The shoulder drive of an outdoor robot sits between two upright side plates and needs a cover over its front and top. Positions in mm: x rearward from the turret's axis, y to the right, z up from the deck.

- The side plates are 6 thick, with outer faces at y −100 and 89. Their edges run through (x, z) = (−214, 98), (−242, 227), (−156, 285) and (166, 170), the two upper corners rounded to 4.
- M3 threads lie in the middle of these edges: one 35 above the middle of the front edge, one at the middle of the next, and three on the long one, at its middle and 135 each side.
- A motor 56 in diameter, its axis level at y 43, z 161, sticks out to the rear. A separate plate closes the back below it.
- Sealant under the cover keeps out jets of water.
- It comes off for service. 30 a year.

Three flat faces in a row suit a single bent sheet with no seam at the top. It is 2 mm aluminium 5052-H32, laser-cut, given two bends and powder coated.

The inside bend radius is 2.5 mm. The side plates' corners are rounder, at 4 mm, so the sheet beds on the straight edges and doesn't ride on the corners. It is 191 mm wide and overhangs each side plate by 1 mm, which leaves a small drip edge over the sealant.

The level motor leaves through a roof that falls at about 20°, so a round opening becomes a long ellipse. Its centre lies beyond the roof's lower end, which makes it a notch, open to the rear. The cover can therefore be lifted off without taking out the motor. There is 1 mm all round for sealant.

Ten holes of 3.8 mm take the M3 screws. The extra play absorbs the error that two bends add along the sheet.

CAD program (FreeCAD, mm):

```python
"""Turret roof."""

import FreeCAD as App
import Part
from FreeCAD import Vector

SHEET_T = 2
SHEET_R = 2.5
MOTOR_D = 56
BASE_Z = 98
CHEEK_Y = (-94, 83)
CHEEK_T = 6
ROOF_LINE = [(-214, BASE_Z), (-242, 227), (-156, 285), (166, 170)]
ROOF_SCREWS = [(0, -35), (1, 0), (2, -135), (2, 0), (2, 135)]  # face of the roof, place along it
SHOULDER_MOTOR_AT = (30, 43, 161)


def beside(line, gap):
    """The polyline in XZ that runs gap to the left of line."""
    ways = [(b - a).normalize() for a, b in zip(line, line[1:])]
    lefts = [Vector(-w.z, 0, w.x) for w in ways]
    return [p + (a + b) * (gap / (1 + a.dot(b))) for p, a, b in zip(line, [lefts[0], *lefts], [*lefts, lefts[-1]])]


def folded(line, t, r, y0, y1):
    """Sheet of thickness t on the left of a line in XZ that turns right, bent to the inside radius r."""
    near = [Vector(x, 0, z) for x, z in line]
    far = beside(near, t)
    points = near + far[::-1]
    profile = Part.Face(Part.makePolygon(points + points[:1]))
    profile.translate(Vector(0, y0, 0))
    sheet = profile.extrude(Vector(0, y1 - y0, 0))
    for side, radius in ((near, r), (far, r + t)):
        corners = [p + Vector(0, (y0 + y1) / 2, 0) for p in side[1:-1]]
        bends = [e for e in sheet.Edges if any(e.CenterOfMass.distanceToPoint(c) < 0.01 for c in corners)]
        sheet = sheet.makeFillet(radius, bends)
    return sheet


def facet(a, b):
    """The placement on the middle of a line in XZ: x along the line, z to its right."""
    x_dir = Vector(b[0] - a[0], 0, b[1] - a[1])
    z_dir = Vector(b[1] - a[1], 0, a[0] - b[0])
    middle = Vector((a[0] + b[0]) / 2, 0, (a[1] + b[1]) / 2)
    return App.Placement(middle, App.Rotation(x_dir, Vector(0, -1, 0), z_dir, "XZY"))


ROOF_FACES = [facet(b, a) for a, b in zip(ROOF_LINE, ROOF_LINE[1:])]
CHEEK_MID = (CHEEK_Y[0] - CHEEK_T / 2, CHEEK_Y[1] + CHEEK_T / 2)

slope, eaves, r = ROOF_FACES[2], CHEEK_T + 1, MOTOR_D / 2 + 1
roof = folded(ROOF_LINE, SHEET_T, SHEET_R, CHEEK_Y[0] - eaves, CHEEK_Y[1] + eaves)

# the shoulder motor comes through here, in a bead of sealant that is not drawn
rise = slope.Rotation.multVec(Vector(1, 0, 0)).z
centre = Vector((SHOULDER_MOTOR_AT[2] - slope.Base.z) / rise, -SHOULDER_MOTOR_AT[1], -1)
ellipse = Part.Ellipse(centre - Vector(r / rise, 0, 0), centre - Vector(0, r, 0), centre)
opening = Part.Face(Part.Wire(ellipse.toShape())).extrude(Vector(0, 0, SHEET_T + 2))
cuts = [opening.transformed(slope.toMatrix())]

for k, u in ROOF_SCREWS:
    for y in CHEEK_MID:
        screw = Part.makeCylinder(3.8 / 2, SHEET_T + 2, Vector(u, -y, -1))
        cuts.append(screw.transformed(ROOF_FACES[k].toMatrix()))

result = roof.cut(cuts)
Part.show(result)
```
